The pilot of a small quadcopter sees through a nose camera whose tilt is set by hand. This part houses the camera and turns with it. Datum: the pivot's midpoint; z along the lens, x along the pivot; mm.

- Camera, put in from behind: lens 9.2 across, z 4.4 to 7.8; holder 9 x 9 with side ears 14 x 3.6, z -2.4 to 1.8; board 14 x 14 behind z -2.4
- The ears have M2 threads on the pivot axis.
- Two fixed lugs, 18.6 apart, are drawn together by M2 screws that reach those threads.
- Shoulders, 1.2 deep on the lugs' inner faces, must stop the part at level and 55° up; they meet a plane at z -2.4.
- Room: 10.8 radius about the pivot
- The 2 g camera pulls 0.6 N in a bump.
- 500 a year

A dome suits a part that swings in a round space: its farthest edge is 9.8 mm from the pivot, inside the 10.8 mm allowed. It is printed in PETG, face down, so the dome widens gently and the camera's pocket opens upward.

Flats 18.6 mm apart rub on the lugs, and the clamped friction holds the tilt. The walls beside the camera's ears are 2.15 mm thick. Plain 2.2 mm holes let the screws through to the camera's own threads, so the plastic needs none.

The pocket follows holder and ears with 0.15 mm or more on each side, and the lens bore is 9.5 mm. The back ends at z -2.4, where the board rests. Its rim shows beyond the board's sides, and there it meets the lug shoulders at both ends of the travel.

CAD program (FreeCAD, mm):

```python
"""Camera pod."""

import math

import FreeCAD as App
import Part
from FreeCAD import Vector

M2_CLEAR = 2.2
LUG_X = 9.3
CAMERA_W = 14
CAMERA_BOARD_Z = -2.4
HOLDER_W = 9
HOLDER_Z = 1.8
EAR_W = 3.6
LENS_D = 9.2
POD_FACE_R, POD_FACE_Z, POD_WAIST_Z, POD_PLAY = 6.4, 7, 0, 0.3


def centred_box(x, y, z, height):
    return Part.makeBox(x, y, height, Vector(-x / 2, -y / 2, z))


bore_r = (LENS_D + POD_PLAY) / 2
waist_r = LUG_X + 0.2
outline = Part.makePolygon([
    Vector(POD_FACE_R, 0, POD_FACE_Z),
    Vector(bore_r, 0, POD_FACE_Z),
    Vector(bore_r, 0, CAMERA_BOARD_Z),
    Vector(waist_r, 0, CAMERA_BOARD_Z),
    Vector(waist_r, 0, POD_WAIST_Z),
])

# the arc leaves the waist vertically, so its centre is level with the waist
dx = waist_r - POD_FACE_R
dz = POD_FACE_Z - POD_WAIST_Z
arc_r = (dx**2 + dz**2) / (2 * dx)
arc_x = waist_r - arc_r
half_angle = math.atan2(dz, POD_FACE_R - arc_x) / 2
arc = Part.Arc(
    Vector(waist_r, 0, POD_WAIST_Z),
    Vector(arc_x + arc_r * math.cos(half_angle), 0, POD_WAIST_Z + arc_r * math.sin(half_angle)),
    Vector(POD_FACE_R, 0, POD_FACE_Z),
)
profile = Part.Face(Part.Wire(outline.Edges + [arc.toShape()]))
pod = profile.revolve(Vector(0, 0, 0), Vector(0, 0, 1), 360)

pod = pod.common(centred_box(2 * LUG_X, 4 * LUG_X, -2 * LUG_X, 4 * LUG_X))  # flats that rub on the lugs

pocket_h = HOLDER_Z + 0.4 - CAMERA_BOARD_Z
holder = centred_box(HOLDER_W + 0.8, HOLDER_W + 0.8, CAMERA_BOARD_Z, pocket_h)
holder = holder.makeFillet(1, [e for e in holder.Edges if e.BoundBox.ZLength > pocket_h / 2])
ears = centred_box(CAMERA_W + POD_PLAY, EAR_W + POD_PLAY, CAMERA_BOARD_Z, pocket_h)
pod = pod.cut(holder.fuse(ears).removeSplitter())

pivot = Part.makeCylinder(M2_CLEAR / 2, 4 * LUG_X, Vector(-2 * LUG_X, 0, 0), Vector(1, 0, 0))
pod = pod.cut(pivot).removeSplitter()

result = pod
Part.show(result)
```
